Four of these per truck join a lifting mast to its chassis, which makes 800 a year.

On one side is the mast rail, a flat steel face 106 mm wide. On the other is a 10 mm chassis plate, 23 mm away. The mast is lowered between two such plates and needs 3 mm free at each side on the way down. Loose packing fills that gap afterwards. The plate has two 17.5 mm holes, one 50 mm above the other, for M16 x 30 bolts put in from outside. There is no access behind.

The two lower pieces also stand on a ledge 50 mm below the middle of their bolts, which sets the mast's height. At full load each piece passes on about 10 kN fore and aft and 4 kN upward.

With no access behind, the thread has to be in the piece itself. That and the 23 mm gap settle the thickness: 20 mm leaves the 3 mm for lowering. The bolt passes 10 mm of plate and 3 of packing, so 17 mm of it is in the thread, a little more than its diameter.

I cut the block from S355 plate by laser, tap two M16 holes 50 apart, and weld it to the rail. It is 80 wide, so 13 mm of the rail's face stays free on each side for the seam. It is 100 high, so its lower edge comes exactly 50 below the bolts' middle and rests on the ledge.

Together the loads make about 11 kN. Two M16 bolts at 80 kN each hold about 24 kN by friction alone, at 0.15, so the bolts aren't sheared.

The model, in build123d:

```python
"""Mast block, drawn lying flat: y points up on the truck, and z runs from the rail's face toward the chassis plate. The origin is midway between the bolts."""

from build123d import *

BLOCK = (80, 100)
BLOCK_T = 20
BLOCK_BOLTS = (-25, 25)


def span(middle, width):
    return middle - width / 2, middle + width / 2


def outline(*points, plane=Plane.XY):
    """A sketch through (u, v) or (u, v, corner radius)."""
    with BuildSketch(plane) as sketch:
        Polygon(*[p[:2] for p in points], align=None)
        for u, v, radius in (p for p in points if len(p) > 2):
            fillet(sketch.vertices().sort_by_distance((u, v, 0))[0], radius)
    return sketch.sketch


def rectangle(u, v, radius=0, plane=Plane.XY):
    """A sketch between two limits each way."""
    return outline(*[(a, b, radius) if radius else (a, b) for a, b in ((u[0], v[0]), (u[1], v[0]), (u[1], v[1]), (u[0], v[1]))], plane=plane)


def along(axis, height, u, v):
    """A place on a line parallel to an axis; u and v are the two other coordinates, in the order x, y, z."""
    return {"x": Location((height, u, v), (0, 90, 0)), "y": Location((u, height, v), (-90, 0, 0)), "z": Location((u, v, height))}[axis]


def bosses(d, reach, points=((0, 0),), axis="z", mode=Mode.ADD):
    with Locations(*[along(axis, sum(reach) / 2, u, v) for u, v in points]):
        Cylinder(d / 2, abs(reach[1] - reach[0]), mode=mode)


def holes(d, reach, points=((0, 0),), axis="z"):
    bosses(d, reach, points, axis, Mode.SUBTRACT)


with BuildPart() as pad:
    extrude(rectangle(span(0, BLOCK[0]), span(0, BLOCK[1]), 5), BLOCK_T)
    holes(16, (0, BLOCK_T), [(0, z) for z in BLOCK_BOLTS])

result = pad.part
```
